A strip of coloured signal lights, 682 mm long, runs along each side of a robot on a ledge 39 mm deep and 711 mm long, and needs a cover that spreads the light and survives knocks from trolleys. Measured from the upright wall behind the ledge, the strip lies from 7 to 17 mm; its lamps are 2.6 mm high and the plug at one end 4.3 mm. A safety laser sweeps 11 mm above the ledge at the wall, and the cover with its 1 mm mounting tape must stay below that. The robots take 2,000 covers a year.

One section serves along the whole strip, so I extrude it and saw it to 682 mm. Opal polycarbonate spreads the light, which a clear grade would not, and takes knocks that would crack acrylic.

The laser sets the height. With 1 mm of tape the cover may rise less than 10 mm, and I make it 6.6 mm. The inside is 5.1 mm high over the strip, which clears the 4.3 mm plug by 0.8 mm. It is only 2.5 mm above the lamps, which stand 33 mm apart, so each lamp still shows as a bright patch. An even band needs a strip with its lamps a few millimetres apart, as the laser leaves no room for a cover that is high enough.

The section starts 3.5 mm from the wall, stays level out to 16 mm, then slopes down to the ledge at 32 mm. The slope sends light outward, where people see it, and a trolley that comes from the side can slide up it. Some edges can still catch: the toe's lowest 2.2 mm stand at 75 degrees on the 1 mm of tape, 7 mm inside the ledge's outer edge, and the sawn ends are upright and 6.6 mm high. Whether the tape holds there is still open: before the die is ordered, a sample taped to its ledge must take a trolley's knocks at the toe and at both ends.

The wall is about 1.5 mm throughout, so the section cools evenly. The underside is open, and the cover stands on its rear wall and front toe on the tape. That needs no screws and leaves the strip room beneath.

The part in CadQuery (millimetres):

```python
"""Side diffuser. X runs along the ledge, Y up from the top of the tape, and Z outward from the upright wall."""

import cadquery as cq

SIDE_LIGHT = (-332, 350)

DIFFUSER = [(0, 3.5), (6.6, 3.5), (6.6, 16), (5.8, 23), (4, 29), (2.2, 31.4), (0, 32), (0, 30.5), (1.4, 30.1), (2.7, 28.3), (4.3, 22.7), (5.1, 16), (5.1, 5), (0, 5)]
low, high = SIDE_LIGHT

diffuser = cq.Workplane("YZ").workplane(offset=low).polyline(DIFFUSER).close().extrude(high - low)

result = diffuser
```
